A filled 100 g sealer bottle of blown plastic, 40 mm across and 100 mm high, rides on a moving dispensing head and must be lifted out by hand for a change. The head starts and stops sideways at about 12 m/s². The holder hangs from the underside of an 8 mm thick upright plate, which has two M4 threads on its mid-thickness line, 54 mm apart; the bottle's axis lies midway between them and 30 mm in front of that line. A neighbouring block begins 43 mm to one side of the axis, a fixed cover stands 4 mm behind the plate's rear face, and parts on the machine pass 69 mm below the plate's underside when it is at its lowest working height. Drips are to be expected; 60 a year.

At 12 m/s² a free-standing bottle of this width would tip over, so it needs a wall round it, not just a shelf. The cup holds its lowest 24 mm in a 41.5 mm bore. Blown bottles of this size vary by half a millimetre or more, and one of 40.5 mm wouldn't go into a closer bore of 40.4 mm. A bottle of just 40 mm has 0.75 mm all round: it can lean by just under 4°, but the wall keeps it from tipping over, and its top stays clear of the plate. A closed 4 mm floor carries it and catches drips.

The cup is one block, 66 x 60 x 28 mm, milled from 6061 aluminium. Its rear part reaches under the plate, where two M4 screws pass up through the full height, their heads sunk 4.5 mm. It ends 2 mm behind the plate, which leaves 2 mm to the cover. At 33 mm either side of the axis it stays 10 mm from the neighbouring block, and 28 mm of height leaves 41 mm above the passing parts.

The front corners are rounded to 24 mm round the bore, which leaves 3.25 mm of wall at the front. Tumbling breaks the edges, and the aluminium is left bare.

The model, in build123d:

```python
"""Bottle cup. Z points up and -Y to the front; the plate's underside lies at z = -63, the line of its threads at y = -76, and the bottle's axis at x = -21, y = -106."""

from build123d import *

def about(half, middle=0):
    """A span: from, to."""
    return middle - half, middle + half


def grid(us, vs):
    return [(u, v) for u in us for v in vs]


CLEAR = {2.5: 2.9, 3: 3.4, 4: 4.5, 5: 5.5, 6: 6.6, 8: 9}
COUNTERBORE = {3: 6.2, 4: 7.6, 5: 9.2}
TOOL_Y = (-80, -72)
TOOL_Z = (-63, 149)
PRESS_X = -21
HEEL_Y = TOOL_Y[1] + 2
GUIDE_SCREWS = grid(about(27, PRESS_X), [sum(TOOL_Y) / 2])
BOTTLE, BOTTLE_D, CUP_Z = (PRESS_X, -106), 40, (TOOL_Z[0] - 28, TOOL_Z[0])
WAYS = {"+X": (1, 0, 0), "-X": (-1, 0, 0), "+Y": (0, 1, 0), "-Y": (0, -1, 0), "+Z": (0, 0, 1), "-Z": (0, 0, -1)}
DOWN = (Align.CENTER, Align.CENTER, Align.MAX)
CUT = Mode.SUBTRACT
MIDDLE = [(0, 0)]


def on(way, level, points=MIDDLE):
    """Spots on the face that looks along way; each point gives the two other coordinates, in the order x, y, z."""
    k = "XYZ".index(way[1])
    return [Plane(origin=(*p[:k], level, *p[k:]), x_dir=(0, 1, 0) if k == 0 else (1, 0, 0), z_dir=WAYS[way]).location for p in points]


def prism(sketch, axis, span, mode=Mode.ADD):
    """Extrudes a sketch, drawn in the two other coordinates, over a span of the axis."""
    plane = {"X": Plane.YZ.offset(span[0]), "Y": Plane.XZ.offset(-span[0]), "Z": Plane.XY.offset(span[0])}[axis]
    extrude(plane * sketch, amount=span[1] - span[0], dir=WAYS["+" + axis], mode=mode)


def outline(corners):
    """A face from its corners (u, v) or (u, v, radius)."""
    face = Face(Wire.make_polygon([c[:2] for c in corners]))
    for u, v, radius in (c for c in corners if len(c) == 3 and c[2]):
        face = face.fillet_2d(radius, [face.vertices().sort_by_distance((u, v, 0))[0]])
    return face


def drill(spots, d, deep):
    with Locations(*spots):
        Cylinder(d / 2, deep, align=DOWN, mode=CUT)


def clear(spots, m, deep, sink=0):
    """Clearance holes for screws, counterbored by sink."""
    drill(spots, CLEAR[m], deep)
    if sink:
        drill(spots, COUNTERBORE[m], sink)


with BuildPart() as cup:
    prism(outline([(PRESS_X - 33, HEEL_Y), (PRESS_X - 33, BOTTLE[1] - 24, 24), (PRESS_X + 33, BOTTLE[1] - 24, 24), (PRESS_X + 33, HEEL_Y)]), "Z", CUP_Z)
    drill(on("+Z", CUP_Z[1], [BOTTLE]), BOTTLE_D + 1.5, 24)  # blown bottles vary by half a millimetre or more
    clear(on("-Z", CUP_Z[0], GUIDE_SCREWS), 4, 28, 4.5)

result = cup.part
```
